Design the barrel that holds an alternator's stator core and joins the engine's adaptor to the end bracket, 380 behind it; 1,200 a year, for a generator set used outdoors. From the front face, the adaptor's spigot (319.9 across) enters by 5, the core (320.08 across, 260 long) must stop with its rear end at 315 without closing the 12 air ducts, 9 deep, in its back, a radial pin of 10 locks it from one side at 185, and the bracket's spigot, also 319.9 by 5, enters at the rear. Two end rings, a foot centred at 180 and two saddles at 145 and 356 are cut to 330.2 across to fit its outside, the foot carries about 3,000 N, and a bundle of leads up to 28 across leaves at the top at 330.

Core and both spigots must share one axis, so this is a machined barrel. S235 plate, 8 thick, is rolled to 330 outside and seam-welded. It is bored only after rings, foot and saddles are welded on, because that heat would distort a finished bore.

The front bore of 320 grips the core with 0.08 of interference and also takes the adaptor's spigot. It removes 3 of the plate and leaves a wall of 5. That is ample: 3,000 N × 180 mm / 409,000 mm³ = 1.3 MPa in bending.

Behind the core the bore is 317. The step of 1.5 stops the core and leaves 7.5 of each duct's 9 open; the unbored plate would leave 6. The last 6 are opened to 320 again for the bracket's spigot.

The pin is pressed into a hole of 9.98. The lead hole is 44, which keeps the bundle 8 from the hole's edge. The core is nearer: its rear end stands 7 into the hole, and a full bundle passes it by only 330 − 14 − 315 = 1. The leads need an insulating sleeve there, or they would chafe on the laminations.

The part in CadQuery (millimetres):

```python
"""Stator frame. Bored from the front to the shoulder that stops the core, and at the rear for the end bracket's spigot.

X runs to the rear along the axis, with the front face at x = 100; Z is up.
"""

import cadquery as cq

FRAME_X = (100, 480)
FRAME_BORE = 320
FRAME_D = 330
SPIGOT_L = 5
FRAME_RELIEF = 317
CORE_X = (155, 415)
CORE_MID = sum(CORE_X) / 2
CORE_PIN = (10, 14)
LEAD_HOLE_X = 430
LEAD_HOLE_D = 44

CORE_PIN_AT = (CORE_MID, FRAME_D / 2 - CORE_PIN[1], 0)

(front, back), bore = FRAME_X, FRAME_BORE / 2
spigot = back - SPIGOT_L - 1

# Half section as (length, radius), turned about X
barrel = (
    cq.Workplane("XY")
    .polyline(
        [
            (front, bore + 0.5),
            (front, FRAME_D / 2),
            (back, FRAME_D / 2),
            (back, bore),
            (spigot, bore),
            (spigot, FRAME_RELIEF / 2),
            (CORE_X[1], FRAME_RELIEF / 2),
            (CORE_X[1], bore),
            (front + 1.5, bore),
        ]
    )
    .close()
    .revolve(360, (0, 0, 0), (1, 0, 0))
)

lead_hole = cq.Workplane("XY", origin=(LEAD_HOLE_X, 0, 0)).circle(LEAD_HOLE_D / 2).extrude(FRAME_D)
pin_hole = cq.Workplane("ZX", origin=CORE_PIN_AT).circle((CORE_PIN[0] - 0.02) / 2).extrude(FRAME_D)

result = barrel.cut(lead_hole).cut(pin_hole)
```
